This part sits in the top of a cane's inner tube and guides it in the outer one. Measure down from the inner tube's top. That tube is 19 mm outside and 16.6 inside, with a 5 mm cross hole through both walls at 12 mm. At 22 mm, a quarter turn from the cross hole, sits a spring-loaded button. The back of its 5 mm rivet head rests 4.8 mm from the axis, and it must be stopped after 6.8 mm of inward travel. Its spring strip, 10 mm wide, reaches up to 17 mm on the button's side; on the far side the spring stays below 27 mm. The outer tube's bore is 20 mm, with a row of 6.2 mm holes on the button's side whose inner edges may carry burrs. When the tubes are drawn out, the part must catch on a 19.2 mm bore and hold a pull of about 100 N. It is fitted blind, from above, 100,000 times a year.

One polypropylene moulding does three jobs: guide, pull-out stop and button stop.

The rim is 19.8 mm across and 3 mm high. It runs with 0.1 mm a side in the 20 mm bore and overlaps the 19.2 mm bore by 0.3 mm a side before fitting. A flat 9 mm from the axis keeps it 0.5 mm off the holes' burred edges, or 0.4 mm with the rim pushed over to that side, and shows the fitter which way it goes in.

The shank is only 0.15 mm tight, over its top 2.8 mm, because a harder press would shrink the rim and cost it that ledge. Retention comes from two catches that stand 0.8 mm beyond the bore into the cross hole. They sit on arms 5.5 mm wide, freed by 1.2 mm slits, so they bend in on the way down.

A tongue 3 mm wide hangs down the far side to 25 mm. Its face lies 2.0 mm past the axis, which gives the button its 6.8 mm.

The model, in FreeCAD:

```python
"""Guide plug. Slits free two arms that carry the catches, and a tongue behind the button stops it; the origin is under the rim."""

import FreeCAD as App
import Part
from FreeCAD import Vector
from math import radians, sqrt, tan

DRAFT = 1
PRESS = 0.15  # on the diameter: a tighter fit would shrink the rim, which makes the pull-out stop
PLAY, LEAD_IN = 0.25, 0.5  # mouldings on and in the tubes
UPPER_D, LOWER_D = 22, 19
UPPER_WALL = 1
LOWER_WALL = 1.2
UPPER_BORE, LOWER_BORE = UPPER_D - 2 * UPPER_WALL, LOWER_D - 2 * LOWER_WALL
BUTTON_AT = 22  # below the top of the lower, inner tube
CATCH_D, CATCH_H, CATCH_AT = 5, 0.8, 12  # the inner tube's cross hole, and how far the catches stand into it
RIVET_HEAD_H = 1
LEAF_T = 0.8
LEAF_W = 10
BUTTON_X = sqrt((LOWER_BORE / 2) ** 2 - (LEAF_W / 2) ** 2)  # the leaf's face, with both edges on the bore
BUTTON_TRAVEL = 6.8
PLUG_RIM_D, PLUG_RIM_H, PLUG_L, PLUG_SEAT, PLUG_BORE = UPPER_BORE - 0.2, 3, 16, 2.8, 13
RIM_FLAT = 9  # passes clear of the height holes' edges, and shows which way the plug goes in
ARM_W, ARM_SLIT, BACKSTOP_T, BACKSTOP_L = 5.5, 1.2, 3, BUTTON_AT + 3
BACKSTOP_X = BUTTON_X - LEAF_T - RIVET_HEAD_H - BUTTON_TRAVEL


def lean(height, angle=DRAFT):
    return height * tan(radians(angle))


def section(points):
    """Flat face in the XZ plane through the given (x, z) corners."""
    corners = [Vector(x, 0, z) for x, z in points]
    return Part.Face(Part.makePolygon(corners + corners[:1]))


def catches(root, crest):
    """Two lugs, ramped on top, that snap into a tube's cross hole."""
    ring = section(
        [(root, -CATCH_D), (crest, -CATCH_D), (crest, 0), (root, CATCH_D / 2)]
    ).revolve(Vector(0, 0, 0), Vector(0, 0, 1), 360)
    pin = Part.makeCylinder((CATCH_D - 2 * PLAY) / 2, 2 * UPPER_D, Vector(0, -UPPER_D, 0), Vector(0, 1, 0))
    return ring.common(pin)


def slit(x):
    """Cutter for a slit across the plug, open below and round at the top."""
    r = ARM_SLIT / 2
    top = -PLUG_SEAT - LEAD_IN
    bottom = -2 * PLUG_L
    y = -LOWER_D
    left, right = Vector(x - r, y, top - r), Vector(x + r, y, top - r)
    left_end, right_end = Vector(x - r, y, bottom), Vector(x + r, y, bottom)
    outline = Part.Wire([
        Part.LineSegment(left_end, left).toShape(),
        Part.Arc(left, Vector(x, y, top), right).toShape(),
        Part.LineSegment(right, right_end).toShape(),
        Part.LineSegment(right_end, left_end).toShape(),
    ])
    return Part.Face(outline).extrude(Vector(0, 2 * LOWER_D, 0))


shank = (LOWER_BORE + PRESS) / 2
plug = section([
    (PLUG_BORE / 2, -PLUG_L),
    (LOWER_BORE / 2 - PLAY / 2, -PLUG_L),
    (shank, -PLUG_SEAT),
    (shank, 0),
    (PLUG_RIM_D / 2, 0),
    (PLUG_RIM_D / 2, PLUG_RIM_H - 2 * LEAD_IN),
    (PLUG_RIM_D / 2 - 2 * LEAD_IN, PLUG_RIM_H),
    (PLUG_BORE / 2 + lean(PLUG_L + PLUG_RIM_H), PLUG_RIM_H),
]).revolve(Vector(0, 0, 0), Vector(0, 0, 1), 360)
plug = plug.cut(Part.makeBox(UPPER_D, UPPER_D, UPPER_D, Vector(RIM_FLAT, -UPPER_D / 2, -UPPER_D / 2)))

for side in (-1, 1):
    plug = plug.cut(slit(side * (ARM_W + ARM_SLIT) / 2))

back = PLAY - LOWER_BORE / 2
backstop = section([
    (back, -PLUG_L),
    (back, -BACKSTOP_L),
    (BACKSTOP_X, -BACKSTOP_L),
    (BACKSTOP_X, BACKSTOP_L - 2 * BUTTON_AT),
    (-PLUG_BORE / 2, -PLUG_L),
])
backstop = backstop.translated(Vector(0, -BACKSTOP_T / 2, 0)).extrude(Vector(0, BACKSTOP_T, 0))
plug = plug.fuse(backstop)

lugs = (
    catches(shank - LEAD_IN, LOWER_BORE / 2 + CATCH_H)
    .rotated(Vector(0, 0, 0), Vector(1, 0, 0), 180)
    .translated(Vector(0, 0, -CATCH_AT))
)
result = plug.fuse(lugs).removeSplitter()
Part.show(result)
```
